- Job: the hook of a hand cable cutter. It holds cable up to 28 mm across while a second blade slides over its flat face and shears it.
- Datum: blade screw axis, x and y in the shear face, handles toward −x.
- Blade screw: 7.45 mm shoulder at (0, 0), about 8 kN.
- Handle pin: 5.95 mm at (−54, 0.5); this blade takes 2.6 kN of its load.
- Head plate, against the shear face: 4 mm pins at (−66.7, 35.5) and (−42.6, 30.9); M5 screws at (−66.7, 25.7) and (−54.5, 37.1).
- The handle's cheek turns 24° about its pin and reaches 2.8 mm below the shear face. It must stop open against a line at y = 9.6, and shut against one rising at 110° from (−52.5, 9.6).
- A lock lever's nose, 1.3 mm in radius, props at (−57.6, −7.0) with about 120 N.
- Outdoors, oiled weekly. 20,000 a year.

The edge has to be hard, while the eye round the screw and the ear round the handle pin have to be tough. I forge the blade in 42CrMo4, temper it to 42 HRC and induction-harden only the edge, to 54.

It is 6.5 mm thick. The hook is an arc of about 17.8 mm radius, so a 28 mm cable lies inside it, and its edge is ground to 50° from the back. The lobe round the 7.5 mm bore leaves at least 3.9 mm of steel at the shear face, and 3.3 mm at the back because of the 5° draft. More would narrow the mouth.

A pocket 3.05 mm deep clears the handle's cheek, and its walls are the two stops. The ear under it keeps 3.45 mm. A notch milled through the ear takes the lock lever's nose. The pin holes are 0.03 mm over size, so the blade slips onto the head plate's pins, and the screw holes have 0.5 mm of play. A panel 0.5 mm deep is forged into the shear face.

CAD program (FreeCAD, mm):

```python
"""Fixed blade."""

import math
import FreeCAD as App
import Part
from FreeCAD import Vector


def polar(r, angle, about=(0, 0)):
    return about[0] + r * math.cos(math.radians(angle)), about[1] + r * math.sin(math.radians(angle))


FIXED_T = 6.5
TANG_T = 7
MID = TANG_T / 2  # middle plane of the handles
EAR_GAP = 6.55
DRAFT, STOCK, FORGED_R = 5, 1.1, 1.5  # of the forgings
PIVOT = (-54, 0.5)
PIVOT_D = 6
FRONT = 66
HEEL = [(-70.3, 40.3, 2.2), (-74.9, 18.6, 2.2)]
STOP_Y, SHUT_X, SHUT_WAY = 9.6, -52.5, 110  # a shoulder stops the cheeks' noses as the handle opens, and its end their humps as it shuts
SHUT_AT = (SHUT_X, STOP_Y)
RELIEF = [(-35, STOP_Y), (*SHUT_AT, 0.8), (*polar(5.7, SHUT_WAY, SHUT_AT), 3), (-67, 16.7), (-67, -16), (-35, -16)]  # room for the cheeks
SCREWS = [(-66.7, 25.7), (-54.5, 37.1)]
SCREW_CLEAR = 5.5
DOWEL_AT = (-66.7, 35.5)
DOWEL_D = 4
BLADE_BORE = 7.5
EDGE_LAND, EDGE_STOCK, EDGE_ANGLE = 1, 0.3, 50  # a forged edge, and the facet ground on it
HOOK, HOOK_TAIL = [(-38.5, 14), (-5, 7.2)], 1.4  # the arc of its edge, and the straight beyond it
EYE = (-13.5, -2.5, 6)  # the corner of the lobe that carries the blade screw's load, behind the moving blade
HOOK_BEVEL = [(0, 0.7), (0.11, 4.5), (0.22, 8), (0.39, 10), (0.61, 10), (0.78, 9.5), (0.91, 7.5), (0.96, 4.5), (1, 0.7)]  # it runs out before the eye
HOOK_GROUND = (0.22, 0.92)
HOOK_BACK = [(0.5, -13.5, 2.5), (13.5, 13.5), (-12.5, 46.5, 15)]
PANEL, PANEL_DEPTH = [(-0.5, 9, 2.5), (11, 9, 2.5), (6.5, 29.5), (-13, 44, 8), (-29, 42, 2.5), (-29, 27, 2.5), (-9, 22.5)], 0.5
CATCH = [(-63, 17.5, 6), (-63, -0.5, 6), (-57.6, -6.6, 2), (-61.6, -11.8, 1.8), (*polar(-28.5, FRONT, HOOK[0]), 6)]  # the ear as forged
NOTCH = [(-60.6, -13.4), (-55.7, -6.8, 1.3), (-64, 0.2)]  # milled in the ear; the lock lever stands in it just past centre
HOLD_AT = polar(52.6, 144)
HOLD_D = 4
SLIP = 0.03
FIXED_HOLES = [(BLADE_BORE, [(0, 0)]), (PIVOT_D, [PIVOT]), (DOWEL_D + SLIP, [DOWEL_AT]), (HOLD_D + SLIP, [HOLD_AT])]


def round_off(edges, corners):
    """The level face within the edges, with its corners rounded."""
    block = Part.Face(Part.Wire(edges)).extrude(Vector(0, 0, 10))
    for x, y, *radius in corners:
        if any(radius):
            upright = [e for e in block.Edges if all(math.hypot(v.X - x, v.Y - y) < 1e-4 for v in e.Vertexes)]
            block = block.makeFillet(radius[0], upright)
    return min(block.Faces, key=lambda f: f.CenterOfMass.z)


def rounded(corners):
    return round_off(lines(*corners, corners[0]), corners)


def lines(*corners):
    return Part.makePolygon([Vector(*c[:2]) for c in corners]).Edges


def arc(*corners):
    return Part.Arc(*[Vector(*c[:2]) for c in corners]).toShape()


def tangent_arc(start, angle, end):
    """The arc that leaves its start at an angle."""
    a, b = Vector(*start), Vector(*end)
    chord = b - a
    turn = math.radians(angle) - math.atan2(chord.y, chord.x)
    middle = (a + b) * 0.5 + Vector(-chord.y, chord.x, 0) * (math.tan(turn / 2) / 2)
    return Part.Arc(a, middle, b).toShape()


def prism(face, z0, z1):
    """A level face drawn out from z0 to z1."""
    return face.translated(Vector(0, 0, z0)).extrude(Vector(0, 0, z1 - z0))


HOOK_EDGE = tangent_arc(HOOK[0], FRONT, HOOK[1])


def beside(edge, t, distance, z=0):
    at = edge.FirstParameter + t * (edge.LastParameter - edge.FirstParameter)
    way = edge.tangentAt(at)
    return edge.valueAt(at) + Vector(-way.y, way.x, 0) * distance + Vector(0, 0, z)


def walled(face, profile):
    """A solid whose wall follows the smooth outline of a level face; the profile of the wall has its inset along x."""
    walls = []
    for edge in face.OuterWire.Edges:
        start, middle, end = [beside(edge, t, 0) for t in (0, 0.5, 1)]
        side = 1 if face.isInside(beside(edge, 0.5, 0.1), 1e-6, True) else -1
        inward = beside(edge, 0, side) - start
        section = profile.copy()
        section.Placement = App.Placement(
            start, App.Rotation(Vector(0, 0, 1), math.degrees(math.atan2(inward.y, inward.x)))
        )
        if isinstance(edge.Curve, Part.Line):
            wall = section.extrude(end - start)
        else:
            bend = Part.Arc(start, middle, end).toShape()
            wall = section.revolve(bend.Curve.Center, bend.Curve.Axis, math.degrees(bend.LastParameter - bend.FirstParameter))
        walls += wall.Faces
    heights = [v.Z for v in profile.Vertexes]
    caps = []
    for z in (min(heights), max(heights)):
        rim = [e for wall in walls for e in wall.Edges if all(abs(v.Z - z) < 1e-6 for v in e.Vertexes)]
        caps.append(Part.Face(Part.Wire(Part.sortEdges(rim)[0])))
    skin = Part.makeCompound(walls + caps)
    skin.sewShape()
    return Part.makeSolid(skin.Shells[0])


def forged_bevel(edge, widths, top):
    """The room over a bevel that rises from the land of an edge to the height top."""
    rims = []
    for share in (-0.1, 1.04):
        z = math.copysign(EDGE_LAND + share * (abs(top) - EDGE_LAND), top)
        points = [beside(edge, t, w * share, z) for t, w in widths]
        across = Part.makePolygon([points[-1], beside(edge, 1, -4, z), beside(edge, 0, -4, z), points[0]])
        rim = Part.BSplineCurve()
        rim.interpolate(Points=points, Parameters=[t for t, _ in widths])
        rims.append(Part.Wire([rim.toShape(), *across.Edges]))
    return Part.makeLoft(rims, True, True)


def ground_facet(edge, span, side):
    """What the wheel takes off a forged edge."""
    run, rise = polar(8, EDGE_ANGLE)
    corners = [beside(edge, span[0], EDGE_STOCK + k * run, side * h * rise) for k, h in ((-0.3, -0.3), (1, 1), (-0.3, 1))]
    sweep = (span[1] - span[0]) * (edge.LastParameter - edge.FirstParameter)
    face = Part.Face(Part.makePolygon([*corners, corners[0]]))
    return face.revolve(edge.Curve.Center, edge.Curve.Axis, math.degrees(sweep))


def forged_wall(back):
    """The drafted wall and the start of the round at its back, as far as the finished thickness."""
    slope = math.radians(DRAFT)
    z = back + FORGED_R
    centre = (-z * math.tan(slope) + FORGED_R / math.cos(slope), z)
    last = 180 + math.degrees(math.asin((z + FIXED_T) / FORGED_R))
    a, b, c = [Vector(x, 0, y) for x, y in (polar(FORGED_R, w, centre) for w in (180 + DRAFT, (180 + DRAFT + last) / 2, last))]
    return Part.Wire([Part.LineSegment(Vector(0, 0, 0), a).toShape(), Part.Arc(a, b, c).toShape()])


def fixed_blade_forging():
    base, back = [HOOK_BACK[-1], *HEEL, *CATCH], -FIXED_T - STOCK
    tail = beside(HOOK_EDGE, 1, 0) + HOOK_EDGE.tangentAt(HOOK_EDGE.LastParameter) * HOOK_TAIL
    end = (tail.x, tail.y, 3)
    outline = [
        *lines(*base, HOOK[0]),
        HOOK_EDGE,
        *lines(HOOK[1], end, EYE, HOOK_BACK[0]),
        arc(*HOOK_BACK),
    ]
    plan = round_off(outline, [*base, end, EYE, HOOK_BACK[0]])
    a, b, c, d, e, f, g = PANEL
    border = [*lines(a, b), arc(b, c, d), *lines(d, e, f), arc(f, g, a)]
    panel = round_off(border, PANEL)
    inset = (STOCK + PANEL_DEPTH) * math.tan(math.radians(3 * DRAFT))
    panel_wall = Part.Wire([Part.LineSegment(Vector(0, 0, STOCK), Vector(inset, 0, -PANEL_DEPTH)).toShape()])
    return (
        walled(plan, forged_wall(back))
        .cut(walled(panel, panel_wall))
        .cut(forged_bevel(HOOK_EDGE, HOOK_BEVEL, back))
    )


blade = (
    fixed_blade_forging()
    .cut(prism(rounded(RELIEF), 0, MID - EAR_GAP))
    .cut(prism(rounded(NOTCH), 0, -FIXED_T))
)
for d, places in [*FIXED_HOLES, (SCREW_CLEAR, SCREWS)]:
    for x, y in places:
        blade = blade.cut(Part.makeCylinder(d / 2, FIXED_T, Vector(x, y, -FIXED_T)))
blade = blade.cut(ground_facet(HOOK_EDGE, HOOK_GROUND, -1))

result = blade
Part.show(result)
```
